- Holds bristle tufts round the right end of a pool vacuum's head, to sweep corners and the foot of walls.
- Datum: floor z = 0; x forward; y to the left from the head's centreline.
- Deck edge to follow: (-37, -101), (-34, -122), (33, -122), (44.5, -97), with bends of 14 and 20 mm radius. A ledge at z = 7.8 runs along it; the deck's top is at z = 16. At both ends of this line the deck steps outward, square to the edge, so the bar must end just short of it.
- Two windows through the edge, at x = -16 and 16, about 8.8 mm wide and open up to z = 10.5. Behind each, a rib hangs down to z = 9.7, from y = -107.2 to -108.8.
- Tufts: 3.09 mm nylon bundles, stapled 6 mm deep, standing out 15 mm and spreading to 5.4 mm.
- Bristles must reach 145 mm from the centreline, and some must come within 0.5 mm of the floor.
- Load: bumps of 50 N against the pool wall.
- Chlorinated water; 40,000 a year; replaceable by the user.

Staples need a tough wall that doesn't crack, so the carrier is moulded in PP. The tuft holes point in many directions that no mould could draw, so they are drilled afterwards, 3 mm across and 6 mm deep.

There are 25 tufts in two rows. Thirteen upper ones dip 6° and reach about 146 mm from the centreline. Twelve lower ones sit between them and dip 30 to 32°; the outermost tips come within 0.2 mm of the floor.

The bar follows the deck edge and rests on its ledge, so a bump passes straight into the deck. Lobes give the upper holes their wall, and the underside is cored up to it.

Two tongues, 8 mm wide and 1.7 mm thick, pass the windows and hook 0.6 mm behind the ribs. Over about 15 mm of length that strains them 1.5 × 1.7 × 0.6 / 15² = 0.7%, which PP takes many times.

CAD program (build123d, mm):

```python
"""Right brush carrier."""

import functools
import math
from bisect import bisect
from itertools import accumulate
from build123d import *

DECK_Z = 16
LEDGE_Z = 7.8
BRUSH_PATH = [(-37, 101), (-34, 122), (33, 122), (44.5, 97)]  # the deck's edge behind each corner brush
BRUSH_BENDS = (14, 20)
CLIPS_X = (-16, 16)
TUFT_D = 3
TUFT_DEPTH = 6
TUFT_CLEAR = 5
UPPER_TUFTS = 13
TUFT_END = 4
TUFT_FAN = 500
UPPER_ROW, LOWER_ROW = (9.5, 12.6, 6), (7.2, 10.4, 32)  # outward from the deck, height, dip
X = Vector(1, 0, 0)
Z = Vector(0, 0, 1)
CUT = Mode.SUBTRACT


def tan(degrees):
    return math.tan(math.radians(degrees))


def between(x, x0, x1, v0, v1):
    return v0 + (v1 - v0) * (x - x0) / (x1 - x0)


def facing(at, way):
    return Location(Plane(at, z_dir=way))


def fin(at, way, along, length, t, height, draft=0.8):
    """A rib or block on a rectangle about a point; it narrows along its way by the draft."""
    foot, less = Plane(at, x_dir=along, z_dir=way), 2 * height * tan(draft)
    return Solid.make_loft([Wire.make_rect(length, t, foot), Wire.make_rect(length - less, t - less, foot.offset(height))], ruled=True)


def slab(plane, corners, depth):
    return Solid.extrude(Face(Wire.make_polygon([plane.from_local_coords(p) for p in corners])), plane.z_dir * depth)


def spun(profile, axis=Axis.X):
    """A solid of revolution from (along, radius) corners."""
    return Solid.revolve(Face(Wire.make_polygon([(a, 0, -r) if axis == Axis.X else (r, 0, a) for a, r in profile])), 360, axis)


@functools.cache
def brush_line():
    """The left end of the deck, from rear to front."""
    with BuildLine() as line:
        Polyline(*BRUSH_PATH)
    wire = line.wire()
    for corner, r in zip(BRUSH_PATH[1:3], BRUSH_BENDS):
        wire = wire.fillet_2d(r, [wire.vertices().sort_by_distance((*corner, 0))[0]])
    return wire


def along_brush(f):
    """A point of that line and its outward direction."""
    line = brush_line()
    return line @ f, Z.cross(line % f)


def brush_sweep(profile):
    """A section of (outward, z) corners drawn along that line."""
    p, n = along_brush(0)
    return Solid.sweep(Face(Wire.make_polygon([p + n * o + Z * z for o, z in profile])), brush_line())


@functools.cache
def corner_tufts():
    """Root and direction of each tuft of the left brush: the upper row, evenly spaced, then the lower one between them."""
    steps = [k / 400 for k in range(401)]
    roots = [p + n * UPPER_ROW[0] for p, n in map(along_brush, steps)]
    run = [0, *accumulate((b - a).length for a, b in zip(roots, roots[1:]))]
    marks = [between(k, 0, 2 * UPPER_TUFTS - 2, TUFT_END, run[-1] - TUFT_END) for k in range(2 * UPPER_TUFTS - 1)]
    places = [along_brush(between(s, run[i - 1], run[i], steps[i - 1], steps[i])) for s in marks for i in [bisect(run, s)]]
    return [[(p + n * out + Z * z, (n + X * (p.X / TUFT_FAN) - Z * tan(dip)).normalized()) for p, n in places[first::2]] for first, (out, z, dip) in enumerate((UPPER_ROW, LOWER_ROW))]


def brush_ends():
    """What is cut off the two ends of a corner brush, with draft."""
    ends = [(along_brush(f), way) for f, way in ((0.003, -1), (0.997, 1))]
    return [fin(p + n * 4 + n.cross(Z) * (2 * way) + Z * LEDGE_Z, up * Z, n, 16, 4, 9, -up * 1.2) for (p, n), way in ends for up in (1, -1)]


def brush_blank():
    """A bar with a lobe for each upper tuft; it is cored from below up to the wall that the staples need round their holes."""
    y = BRUSH_PATH[1][1]
    lobes = [(Vector(root.X, root.Y, LEDGE_Z), Vector(way.X, way.Y).normalized()) for root, way in corner_tufts()[0]]
    with BuildPart() as carrier:
        add(brush_sweep([(0.35, LEDGE_Z), (7.4, LEDGE_Z), (7.1, 13.9), (5.4, DECK_Z), (0.5, DECK_Z)]))
        add([fin(p - n * 2.5, Z, n, 6.2, 7.2, 7.6, 7) for p, n in lobes])
        add(brush_sweep([(1.4, LEDGE_Z - 1), (6.2, LEDGE_Z - 1), (6.2, LEDGE_Z), (1.5, 10.8)]), mode=CUT)
        add(brush_ends(), mode=CUT)
        add([fin(p - n * 4.3 - Z, Z, n, 5.4, 4.2, 3.4, 5) for p, n in lobes], mode=CUT)
        for x in CLIPS_X:  # snap tongues
            add(slab(Plane.YZ.offset(x - 4), [(y + 1, LEDGE_Z), (y + 1, LEDGE_Z + 1.7), (107, LEDGE_Z + 1.7), (107, LEDGE_Z + 2.5), (106, LEDGE_Z + 2.5), (103.5, LEDGE_Z + 1), (103.5, LEDGE_Z)], 8))
    return carrier.part


def make_left_brush_carrier():
    with BuildPart() as carrier:
        add(brush_blank())
        r = TUFT_D / 2
        hole = spun([(TUFT_CLEAR, 0), (TUFT_CLEAR, r), (-TUFT_DEPTH, r), (-TUFT_DEPTH - r * tan(31), 0)], Axis.Z)
        add([facing(root, way) * hole for row in corner_tufts() for root, way in row], mode=CUT)
    return carrier.part


with BuildPart() as carrier:
    add(make_left_brush_carrier())
    mirror(about=Plane.XZ, mode=Mode.REPLACE)

result = carrier.part
```
